Four equal arms, two on each side, carry a robot's tool bar up and down as parallelograms. Design the arm. Its pivots are 700 mm apart. At each one it holds a steel bearing sleeve, 24.7 mm outside and 76.6 mm long, centred between plates that stand 80 mm apart. A flat post face lies 45 mm behind the rear pivot, and the arm swings from 2° to 19° above level. On the lower arms a jack pushes up through a 50 mm wide steel block, 355 mm from the rear pivot; if the bar jams, it can push with 4.2 kN. Inductive switches watch the arm's side from 2.5 mm away. It works outdoors in mud, and the yearly need is 48.

The jammed jack sets the section. As a beam on its two pivots the arm sees 4,200 × 355 × 345 / 700 = 735 N m. Square steel tube of 50 × 50 × 2.5 mm has a modulus of about 6,780 mm³, so the stress is 108 MPa, under half of yield for S235. The 50 mm width also matches the jack's block, and the flat steel side is a good target for the switches.

The tube is sawn to 750 mm and drilled in a jig, 25 mm right through both side walls at each pivot. The sleeves slip in with 0.3 mm of play and are welded at both walls. Ends stand 25 mm beyond the pivots. Their corners swing on a radius of 35 mm, which clears the post by about 10. The sawn ends are broken by 0.3 mm for hands and paint, and all four arms are the same piece.

The model, in CadQuery:

```python
"""Link."""

import cadquery as cq

EDGE_BREAK = 0.3
LINK = (50, 50, 2.5)
LINK_LENGTH = 700
LINK_END = 25
BOSS_D = 25


def tube(plane, section, length):
    """Rectangular hollow section, with corners of twice its wall."""
    w, h, wall = section
    outline = cq.Workplane(plane).rect(w, h).extrude(length).edges("|Y").fillet(2 * wall)
    hollow = (
        cq.Workplane(plane)
        .rect(w - 2 * wall, h - 2 * wall)
        .extrude(length)
        .edges("|Y")
        .fillet(wall)
    )
    return outline.cut(hollow)


def break_ends(section):
    """Rounds the sawn ends of a tube, inside and outside."""
    return section.faces("<Y or >Y").edges().fillet(EDGE_BREAK)


def make_link():
    plane = cq.Plane.named("ZX", origin=(0, -LINK_END, 0))
    link = tube(plane, LINK, LINK_LENGTH + 2 * LINK_END)
    bores = (
        cq.Workplane("YZ", origin=(-LINK[0] / 2, 0, 0))
        .pushPoints([(y, 0) for y in (0, LINK_LENGTH)])
        .circle(BOSS_D / 2)
        .extrude(LINK[0])
    )
    return break_ends(link.cut(bores))


result = make_link()
```
